- Joins a lifting beam to the guided head that raises it, inside a truck's fork.
- Datum: the middle of the fork; the pin lies level across it.
- Head: a bore of 35, from 202 on one side to 202 on the other.
- Beam: a bronze bush each side, bore 35, from 205 to 220 out. The beam pitches up to 2° on them.
- An M16 screw passes upright through the head's middle, square across the pin.
- Load: up to 105 kN upward through the head, half to each bush.
- For service the pin is drawn out sideways by hand, through a window 44 high in the fork's wall. The walls stand 450 apart.
- Each bush needs grease, from fittings that do not stand proud.
- 24 a year.

The pin slides in and out, and carries 52.5 kN at each end. At 34.94 diameter it slips through the 35 bores. Shear is 52.5 kN / 959 mm² = 55 MPa. The 3 mm gap keeps bending low: 52.5 × 10.5 mm gives about 130 MPa. Bush pressure is 52.5 kN / (35 × 15) = 100 MPa at slow, small movements, so the surface must be hard: 42CrMo4, turned, hardened and ground.

It is 440 long, flush with the beam. A cross hole of 17.5 in the middle lets the M16 screw through, and that screw also keeps the pin in place and stops it turning. No separate keeper is needed.

Each end has an M10x1 thread for a sunk nipple, with a 5 mm cross hole 11 in, under the bush. With the nipple out, the thread takes a stud to draw the pin.

The model, in FreeCAD:

```python
"""Head pin. It slides through head and beam, and the rod screw passes through it and keeps it; a nipple's thread also takes a stud to draw it by.

The origin is the middle of the fork. Z runs along the pin, across the fork, and Y points up, along the screw.
"""

import math
import FreeCAD as App
import Part
from FreeCAD import Vector

WEB = 20
RUNNING = 0.06  # off a shaft that turns or slides
LEAD_IN = 1
CLEARANCE = {3: 3.2, 5: 5.5, 6: 6.6, 8: 9, 10: 11, 12: 13.5, 16: 17.5, 20: 22}  # ISO 273
FORK_W = 490
FORK_CLEAR = FORK_W - 2 * WEB
BEAM_W = FORK_CLEAR - 10
ROD_SCREW = 16
HEAD_PIN_D = 35
HEAD_GREASE = 11
PIVOT_NIPPLE = 10
PIVOT_GREASE_D = 5
FLUSH_NIPPLE_L = 6


def drilled(d, depth):
    """A blind hole down from z = 0, which ends in the drill's point."""
    tip = -depth - d / 2 / math.tan(math.radians(59))
    profile = Part.makePolygon([
        Vector(0, 0, 0),
        Vector(0, 0, tip),
        Vector(d / 2, 0, -depth),
        Vector(d / 2, 0, 0),
        Vector(0, 0, 0),
    ])
    return Part.Face(profile).revolve(Vector(0, 0, 0), Vector(0, 0, 1), 360)


def grease_way(cross, reach, thread=10):
    """Down from a nipple's thread at z = 0 to a cross hole, which runs out toward -X."""
    way = Part.makeCylinder(PIVOT_NIPPLE / 2, thread, Vector(0, 0, -thread))
    hole = drilled(PIVOT_NIPPLE - 1, cross + 3)
    outlet = Part.makeCylinder(PIVOT_GREASE_D / 2, reach, Vector(0, 0, -cross), Vector(-1, 0, 0))
    return way.fuse(hole).fuse(outlet).removeSplitter()


half = BEAM_W / 2
pin = Part.makeCylinder((HEAD_PIN_D - RUNNING) / 2, BEAM_W, Vector(0, 0, -half))
pin = pin.makeChamfer(LEAD_IN, [e for e in pin.Edges if isinstance(e.Curve, Part.Circle)])

screw_hole = Part.makeCylinder(
    CLEARANCE[ROD_SCREW] / 2, HEAD_PIN_D, Vector(0, -HEAD_PIN_D / 2, 0), Vector(0, 1, 0)
)
pin = pin.cut(screw_hole)

way = grease_way(HEAD_GREASE, HEAD_PIN_D, FLUSH_NIPPLE_L + 2)
pin = pin.cut(way.translated(Vector(0, 0, half)))
pin = pin.cut(way.rotated(Vector(0, 0, 0), Vector(1, 0, 0), 180).translated(Vector(0, 0, -half)))

result = pin.removeSplitter()
Part.show(result)
```
